A small ball-screw slide needs one piece to join housing, screw bearings, motor and home sensor. From the screw axis in the housing's rear face, in mm, looking forward: the housing is 30 wide, reaches 14.5 below the axis, and offers a 20 bore, M2.5 threads at upper right and lower left, 11.5 each way, and a 2 mm pin 12.2 up. Two bearings, 13 across, fill 11 to 19 ahead; an M16 × 0.5 ring nut, 7 to 11 ahead, the last 1 mm a plain nose, clamps them. A bumper ring of 15.2 bore sits at 19 ahead. A key must reach a coupling screw from the left, 5.5 ahead. The 28 square motor's face is 7.5 behind, with a 22 × 2 pilot and screws on a 23 square. A sensor plate, 17.5 wide, sits 18.5 up, with M2.5 screws 15.5 behind, ±5.2. The table's face is 28.5 up. Working thrust is 14 N; allow 200 N either way for a hard stop; 500 a year.

Alignment decides this piece: motor pilot, nut thread and bearing seat must share one axis. Milled from 6061-T6, all three are cut from the motor side in one holding.

A 7.5 mm flange carries a 19.97 mm spigot, 19 mm long. The bearings stop on a 1 mm shoulder at its tip. At 200 N the shear there is 200 / (π × 13 × 1) = 4.9 MPa. The fine thread runs 1.2 mm past the nut's threaded part, so the nut tightens on the bearings and not on the thread's run-out. A 15.6 mm boss holds the stretched bumper ring.

One diagonal of the motor pattern has sunk holes for screws into the housing; the other is tapped for the motor. The motor therefore comes off alone. Above it, a shelf clears the motor by 0.5 mm. Its trough is 18 mm wide with a 4 mm floor, tapped for the sensor plate. A 3 mm hole in the spigot admits the key.

The part in FreeCAD (millimetres):

```python
"""Motor mount. Origin: on the axis, in the face that meets the body; z toward the motor."""

import FreeCAD as App
import Part
from FreeCAD import Vector

AXIS_Z = 14.5  # height of the ball screw
WIDTH = 30
LEAD_IN = 0.3  # chamfer on bores and spigots
PILOT_PLAY = 0.03  # off a spigot
CLEAR = {2: 2.4, 2.5: 2.9, 3: 3.4}
SINK = {2.5: 5, 3: 6}  # counterbores
PIN_DEPTH = 3.5
CLOCK_PIN_D = 2
BODY_X = 0.5
REAR_SEAT_D = 20
CLOCK_PIN_Y = 12.2  # above the axis
TABLE_Z = 43
TABLE_EDGE = 1.3
BUMPER_BOSS_D = 15.6
MOUNT_T, SHELF_L, SHELF_Z = 7.5, 19.5, 29
TROUGH_W, TROUGH_Z = 18, 33
SPIGOT_L, SHOULDER_T, SHOULDER_BORE = 19, 1, 10.5
PILOT_DEPTH = 2.5
CHAMBER_D, CHAMBER_L = 16.5, 14.5  # from the motor face
LID_D, LID_PITCH, LID_TAP_L, LID_CORE_L = 16, 0.5, 18.7, 19.5  # a fine thread, whose run-out ends between the lid and the bearing seat
MOUNT_SINK = 2.7  # its own two screws lie under the motor's flange
KEY_HOLE_D = 3  # from the -x side to the set screw of the coupling's front hub
JOURNAL_L = 11
BEARING_D = 13
HUB_SCREW_AT = 2.5
MOTOR_HOLES = 23
MOTOR_PILOT_D = 22
PLATE_SCREW_X = 16
PLATE_SCREW_PITCH = 10.4
BEARING_X = BODY_X - SPIGOT_L  # front face of the bearing pair
COUPLING_X = BEARING_X + JOURNAL_L  # the front hub stops on the journal's end
KEY_X = COUPLING_X + HUB_SCREW_AT


def grid(x, y, along, across):
    """The four corners of a hole pattern about x, y."""
    return [(x + i * along / 2, y + k * across / 2) for i in (-1, 1) for k in (-1, 1)]


FLANGE_HOLES = grid(0, 0, MOTOR_HOLES, MOTOR_HOLES)
MOUNT_HOLES, TIE_HOLES = FLANGE_HOLES[::3], FLANGE_HOLES[1:3]  # one diagonal holds the mount on the body, the other the motor on the mount
PLATE_HOLES = [(PLATE_SCREW_X, s * PLATE_SCREW_PITCH / 2) for s in (-1, 1)]


def shifted(points, x):
    """The same holes, measured from a piece's origin at x."""
    return [(u - x, v) for u, v in points]


def rims(part, diameter, z):
    """The circular edges of that diameter at that height."""
    circles = [e for e in part.Edges if isinstance(e.Curve, Part.Circle)]
    return [e for e in circles if abs(2 * e.Curve.Radius - diameter) < 1e-4 and abs(e.Curve.Center.z - z) < 1e-4]


def bore(diameter, depth, x=0, y=0):
    """A cylinder from the motor face down."""
    return Part.makeCylinder(diameter / 2, depth, Vector(x, y, MOUNT_T - depth))


top = TABLE_Z - AXIS_Z
mount = Part.makeBox(WIDTH, TABLE_Z, MOUNT_T, Vector(-WIDTH / 2, top - TABLE_Z, 0))
# the shelf reaches over the motor
shelf = Part.makeBox(WIDTH, TABLE_Z - SHELF_Z, SHELF_L, Vector(-WIDTH / 2, SHELF_Z - AXIS_Z, 0))
mount = mount.fuse(shelf).removeSplitter()
corners = [
    e for e in mount.Edges
    if abs(e.CenterOfMass.y - top) < 1e-4 and abs(abs(e.CenterOfMass.x) - WIDTH / 2) < 1e-4
]
mount = mount.makeChamfer(TABLE_EDGE, corners)
# the sensor's trough
mount = mount.cut(Part.makeBox(TROUGH_W, TABLE_Z - TROUGH_Z, SHELF_L, Vector(-TROUGH_W / 2, TROUGH_Z - AXIS_Z, 0)))

spigot = Part.makeCylinder((REAR_SEAT_D - PILOT_PLAY) / 2, SPIGOT_L, Vector(0, 0, -SPIGOT_L))
spigot = spigot.makeChamfer(LEAD_IN, rims(spigot, REAR_SEAT_D - PILOT_PLAY, -SPIGOT_L))
boss_l = SPIGOT_L + SHOULDER_T
boss = Part.makeCylinder(BUMPER_BOSS_D / 2, boss_l, Vector(0, 0, -boss_l))  # carries the rear bumper
mount = mount.fuse(spigot).fuse(boss).removeSplitter()

for d, depth in (
    (SHOULDER_BORE, MOUNT_T + boss_l),
    (BEARING_D, MOUNT_T + SPIGOT_L),
    (LID_D - LID_PITCH, LID_CORE_L),
    (LID_D, LID_TAP_L),
    (CHAMBER_D, CHAMBER_L),
    (MOTOR_PILOT_D, PILOT_DEPTH),
):
    mount = mount.cut(bore(d, depth))
for x, y in TIE_HOLES:
    mount = mount.cut(bore(2.5, MOUNT_T, x, y))
for x, y in MOUNT_HOLES:
    mount = mount.cut(bore(CLEAR[2.5], MOUNT_T, x, y))
    mount = mount.cut(bore(SINK[2.5], MOUNT_SINK, x, y))
mount = mount.removeSplitter()
mount = mount.makeChamfer(LEAD_IN, rims(mount, MOTOR_PILOT_D, MOUNT_T) + rims(mount, BEARING_D, MOUNT_T - LID_CORE_L))

mount = mount.cut(Part.makeCylinder(CLOCK_PIN_D / 2, PIN_DEPTH, Vector(0, CLOCK_PIN_Y, 0)))
mount = mount.cut(Part.makeCylinder(KEY_HOLE_D / 2, WIDTH / 2, Vector(-WIDTH / 2, 0, KEY_X - BODY_X), Vector(1, 0, 0)))
for x, y in shifted(PLATE_HOLES, BODY_X):  # M2.5 for the sensor plate
    mount = mount.cut(Part.makeCylinder(2.5 / 2, TROUGH_Z - SHELF_Z, Vector(y, SHELF_Z - AXIS_Z, x), Vector(0, 1, 0)))

result = mount.removeSplitter()
Part.show(result)
```
